A small vessel catches the fat that leaves a grill's drip tray. The user draws it out to the rear by hand, empties it and puts it back.

Requirements, measured from the drain's centre and from the top of the wires that carry the vessel:

- It hangs between two level 5 mm wires, 110 mm apart between centres.
- The wires turn up 90 mm in front of the drain. At the rear they ramp up from 108 mm behind it, to keep the vessel in.
- A cross wire runs 40 mm below, and the vessel must pass over it on the way out.
- The drain is a 70 × 36 mm slot about 26 mm above the wires.
- It holds at least 0.3 litre.
- It stands outdoors, with warm fat and salt in it.
- 20,000 a year.

The vessel must hang by its edge and hold liquid, so it is drawn in one piece from 0.6 mm DC01 steel, with no seam to leak, and zinc plated.

The opening is 100 × 160 mm, much larger than the drain, so drips still land inside if the cup sits a little off. Just under the rim the body is 101 mm wide; between the wires, which stand 105 mm apart, that leaves about 2 mm a side.

A flat rim, 10 mm wide all round, rests on the wires. At 180 mm overall it fits between the front bend and the rear ramp. The user grips this rim, and the square-cut edge of 0.6 mm sheet can cut a hand. So after trimming, the edge is deburred all round and brushed to a radius of about 0.2 mm on both faces, before plating.

The cup is 30 mm deep, which leaves 10 mm above the cross wire and gives about 0.44 litre. The walls slope 8 degrees and the floor has a 5 mm radius, which helps the draw and lets the fat be wiped out.

CAD program (CadQuery, mm):

```python
"""Grease cup.

The origin is the middle of the opening, level with the rim's upper face:
7.5 mm behind the drain's centre and 0.6 mm above the tops of the wires.
Z points up and Y along the wires, to the rear.
"""

import cadquery as cq

THIN = 0.6
CUP = (100, 160)
CUP_H = 30
CUP_RIM = 10


def cup_form(under):
    """All that lies above the cup's inside, or with under above its outside."""
    outline = (
        cq.Sketch()
        .rect(CUP[0] + 2 * under, CUP[1] + 2 * under)
        .vertices()
        .fillet(18 + under)
    )
    form = (
        cq.Workplane("XY")
        .placeSketch(outline)
        .extrude(CUP_H, taper=8)
        .rotate((0, 0, 0), (1, 0, 0), 180)
        .translate((0, 0, -under))
        .faces("<Z")
        .edges()
        .fillet(5 + under)
    )
    above = cq.Workplane("XY", origin=(0, 0, -under)).box(
        CUP[0] + 80, CUP[1] + 80, 20, centered=(True, True, False)
    )
    # the edge where the cup's wall meets its rim
    x, y = CUP[0] / 2 + CUP_RIM, CUP[1] / 2 + CUP_RIM
    mouth = cq.selectors.BoxSelector((-x, -y, -under - 0.1), (x, y, -under + 0.1))
    return form.union(above).edges(mouth).fillet(3 - under)


# the rim's trimmed edge: deburr and round about 0.2 mm on both faces, before plating
blank = (
    cq.Workplane("XY")
    .rect(CUP[0] + 2 * CUP_RIM, CUP[1] + 2 * CUP_RIM)
    .extrude(-2 * CUP_H)
    .edges("|Z")
    .fillet(5)
)

result = cup_form(THIN).cut(cup_form(0)).intersect(blank)
```
